Please design the end member of a vacuum pump's base frame, on the motor's side. Measure x outward from its inner face, y back from its front end, z up from the floor, in mm.

Three channels, 45 high, butt against the inner face at y 0 to 35, 137 to 172 and 257 to 292. The motor stands on the last two, and its soles slide up to 23 over this piece. Its M8 bolts, at y 152 and 277, must reach x 6 to tension the belts. Their heads, 18 across and 4.8 high, hang from z 41.

The guard's foot rests at z 45, y 318 to 390, with M6 bolts at x 22, y 330 and 376. M12 floor anchors stand at x 19, y 30 and 300. A supply lead passes at y 219, z 22, in a grommet with a 12 neck.

On an uneven floor only the anchor points may bear, with half of the machine's 148 kg between them: 726 N. 1,000 a year.

This end member is sawn from 45 x 35 x 4 mm S235 channel, 390 mm long, which welds to the other channels with its top level with theirs. Its open side faces out, so that anchors and guard nuts can be reached once the frame is welded.

The motor's bolts have to travel past the inner face. Two 9 mm slots therefore run 13.5 mm into the top flange, and under each the web has an opening of 20 x 6 mm. The 18 mm heads pass with 1 mm at each side; a closed web would stop them 15 mm short of that travel.

Those openings make the weakest section. The load gives 726 N x 270 mm / 4 = 49 N m. Even if only the angle below an opening carries it, with a section modulus of 1,220 mm³, the stress is 40 MPa, far below the steel's 235 MPa yield.

Anchor holes are 14 mm, guard holes 6.6 mm, and the lead's hole is 12 mm to suit its grommet.

The part in CadQuery (millimetres):

```python
"""Right rail. The motor's outer slots run on into it.
Here x runs back from the front end and y inward from the inner face: the brief's y and -x."""

import cadquery as cq

RAIL_H, RAIL_W, RAIL_T = 45, 35, 4  # parallel flanges without root radii
FRAME_RIGHT = 535
FRAME_DEPTH = 390
INNER_RIGHT = FRAME_RIGHT - RAIL_W
ANCHOR_D, ANCHOR_YS, ANCHOR_OFF = 14, (30, 300), 19
SLOT_W, SLOT_IN, SLOT_OUT = 9, 48, 32
HEAD_WAY_W, HEAD_WAY_H = 20, 6  # lets the motor bolts' heads through the right rail's web
MOTOR_X = 407
MOTOR_Y = 333
MOTOR_A = 140
MOTOR_B = 125
MOTOR_C = 56
MOTOR_FEET = [(x, y) for x in (-MOTOR_A / 2, MOTOR_A / 2) for y in (-MOTOR_C, -MOTOR_C - MOTOR_B)]
GLAND_Y = -114
LEAD_Z = 22
GROMMET_HOLE = 12
GUARD_BOLT_YS = (330, 376)
GUARD_BOLT_OFF = 22
CLEAR = {4: 4.5, 6: 6.6, 8: 9, 10: 11}


def channel(length, side):
    """Channel along x, the back of its web on y = 0, its flanges toward side."""
    w, t = side * RAIL_W, side * RAIL_T
    section = [(0, 0), (w, 0), (w, RAIL_T), (t, RAIL_T), (t, RAIL_H - RAIL_T), (w, RAIL_H - RAIL_T), (w, RAIL_H), (0, RAIL_H)]
    return cq.Workplane("YZ").polyline(section).close().extrude(length)


SLOT_XS = [MOTOR_X + x + (SLOT_OUT - SLOT_IN) / 2 for x in (-MOTOR_A / 2, MOTOR_A / 2)]
RIGHT_RAIL_SLOTS = [(MOTOR_Y + y, INNER_RIGHT - SLOT_XS[1]) for x, y in MOTOR_FEET if x > 0]
LEAD_HOLE = (MOTOR_Y + GLAND_Y, 0, LEAD_Z)


def motor_slots(places, rotation=0):
    return (
        cq.Workplane("XY", origin=(0, 0, RAIL_H))
        .pushPoints(places)
        .slot2D(SLOT_IN + SLOT_OUT + SLOT_W, SLOT_W, rotation)
        .extrude(-RAIL_T)
    )


def end_rail(side):
    anchor_holes = (
        cq.Workplane("XY")
        .pushPoints([(along, side * ANCHOR_OFF) for along in ANCHOR_YS])
        .circle(ANCHOR_D / 2)
        .extrude(RAIL_T)
    )
    guard_holes = (
        cq.Workplane("XY", origin=(0, 0, RAIL_H))
        .pushPoints([(along, side * GUARD_BOLT_OFF) for along in GUARD_BOLT_YS])
        .circle(CLEAR[6] / 2)
        .extrude(-RAIL_T)
    )
    return channel(FRAME_DEPTH, side).cut(anchor_holes).cut(guard_holes)


head_ways = (
    cq.Workplane("XY", origin=(0, 0, RAIL_H - RAIL_T - HEAD_WAY_H))
    .pushPoints([(along, 0) for along, _ in RIGHT_RAIL_SLOTS])
    .rect(HEAD_WAY_W, 3 * RAIL_T)
    .extrude(HEAD_WAY_H)
)
lead_hole = cq.Workplane("XZ", origin=LEAD_HOLE).circle(GROMMET_HOLE / 2).extrude(RAIL_T)

result = end_rail(-1).cut(motor_slots(RIGHT_RAIL_SLOTS, 90)).cut(head_ways).cut(lead_hole)
```
